We need the hinge pin for the links that carry a mower's cutting deck.

Each pin passes through a steel bracket with two cheeks, 2 mm thick and 90 mm apart over their outsides. The cheek on the entry side has a square hole of 8.2 with 1 mm corners, the far one a round hole of 8.15. Between them a nylon link turns on the pin, with bores of 8.1, close up to both cheeks. On one of the four pins a steel lever, 2.5 thick with a hole of 8.15, turns at the middle as well.

The link swings through up to 28° whenever the cutting height changes, and rocks all day over humps. The pin itself must not turn in the steel. The worst load comes when the deck's lower edge catches a root and the wheels push on: 490 N across the pin.

It sits in wet clippings. A service hand must be able to take it out. 80,000 a year.

Strength doesn't set the size: 490 N on two sections of 50 mm² is 5 MPa. The holes ask for 8 mm, and I make the shank 7.96 so that the link runs freely.

What matters is where it wears. If the pin turned in the thin cheeks it would cut into them, so the link's turning must stay in its long nylon bores. Under the head is a square neck, 7.96 over its flats and 10 over its corners, which locks in the square hole. It is 1.8 long, so it stays within the 2 mm cheek and the head still seats.

Heading forms head and neck from 304 wire at little waste, and stainless suits wet grass. The head is 12 across and 3 thick. At the far end a groove takes a size 7 clip to DIN 6799, starting 90.2 mm from the head: 0.2 of play over the bracket. The tip is bevelled to find its holes.

The model, in build123d:

```python
"""Link pin."""

from build123d import *

PIN_D = 8
PIN_R = PIN_D / 2 - 0.02
CLIP_GROOVE = (7, 0.95)
HANGER_HALF = 45
LINK_GROOVE, LINK_NECK = -2 * HANGER_HALF - 0.2, (10, 1.8)  # a square neck keeps each pin from turning: across its corners, and its length


def pin_profile(groove, neck=None):
    under_head = [(neck[0] / 2, 0), (neck[0] / 2, -neck[1]), (PIN_R, -neck[1])] if neck else [(PIN_R, 0)]
    return [(0, 3), (5.6, 3), (6, 2.6), (6, 0), *under_head, (PIN_R, groove - 3), (3.3, groove - 3.7), (0, groove - 3.7)]


groove = LINK_GROOVE
neck = LINK_NECK

with BuildPart() as pin:
    with BuildSketch(Plane.XZ):
        Polygon(*pin_profile(groove, neck), align=None)
        with Locations((CLIP_GROOVE[0] / 2, groove)):
            Rectangle(2, CLIP_GROOVE[1], align=(Align.MIN, Align.MAX), mode=Mode.SUBTRACT)
    revolve()
    if neck:
        with Locations((0, 0, -neck[1] / 2)), PolarLocations(PIN_R + 1, 4):
            Box(2, neck[0], neck[1], mode=Mode.SUBTRACT)

result = pin.part
```
